Four hardened pins line up the punch side of a stamping die with the die itself. Each pin runs in two identical bushings, one in the stripper plate and one in the die plate, so a tool needs eight: 160 a year.

- Pin: 15.98 mm, ground, 60 HRC. Its end tapers to 14 mm over 4 mm.
- Seats: through holes, 24 mm, ground to H6. The stripper plate is 34 mm thick, the die plate 29 mm and hardened. Nothing may stand out of either plate.
- In the stripper plate the pin slides about 4 mm a stroke. It leaves the die plate completely and enters again at every stroke, up to 100 a minute.
- Punches and die have 0.12 mm clearance a side. The pins may use up only about 0.01 mm of it.
- Grease is applied once a shift. Air must be able to escape below.

A hard pin with grease once a shift calls for a softer partner that tolerates thin lubrication, so the bushing is bronze CuSn12. It is turned, grooved and reamed, then ground outside.

One length serves both plates: 29 mm, flush in the die plate and 5 mm short in the stripper plate. Outside it is 24.04 mm, a press fit in the 24 mm seats. Pressing closes the bore, so it is made 16.03 mm to end near 16.00 mm. That leaves 0.01 mm a side round the pin.

The wall is 4 mm. Three grooves, 2.5 mm wide and 0.7 mm deep, are spaced evenly along the bore and hold grease between shifts. They leave 3.3 mm of wall.

Both mouths have 0.5 mm chamfers, so the bore opens to 17 mm for the pin's 14 mm tip, and the bushing can go in either way round. The bore is open right through, which lets the air out.

The part in OpenSCAD (millimetres):

```openscad
// Inner bushing. Each inner pin runs in one in the stripper plate and one in the die plate.

$fn = 96;

EDGE = 1;
PRESS = 0.04;
DIE_T = 29;
PIN_D = 16;
PIN_BUSH_D = 24;
PIN_BUSH_BORE = PIN_D + 0.03;
// for grease
GROOVE_ZS = [for (k = [1, 2, 3]) DIE_T * k / 4];
GROOVE_W = 2.5;
GROOVE_D = 17.5;

// Profile of (diameter, z), listed from the bottom up.
function rod(d, length, edge = EDGE) =
    [[d - 2 * edge, 0], [d, edge], [d, length - edge], [d - 2 * edge, length]];

PIN_BUSH = rod(PIN_BUSH_D + PRESS, DIE_T, EDGE / 2);

// Revolves a profile of (diameter, z) about z, with a bore chamfered at both ends
// and grooves in the bore.
module bushing(profile, bore, edge) {
    bottom = profile[0][1];
    top = profile[len(profile) - 1][1];

    rotate_extrude()
        difference() {
            polygon(concat(
                [[bore / 2, bottom + edge], [bore / 2 + edge, bottom]],
                [for (p = profile) [p[0] / 2, p[1]]],
                [[bore / 2 + edge, top], [bore / 2, top - edge]]
            ));
            for (z = GROOVE_ZS)
                translate([0, z - GROOVE_W / 2])
                    square([GROOVE_D / 2, GROOVE_W]);
        }
}

bushing(PIN_BUSH, PIN_BUSH_BORE, EDGE / 2);
```
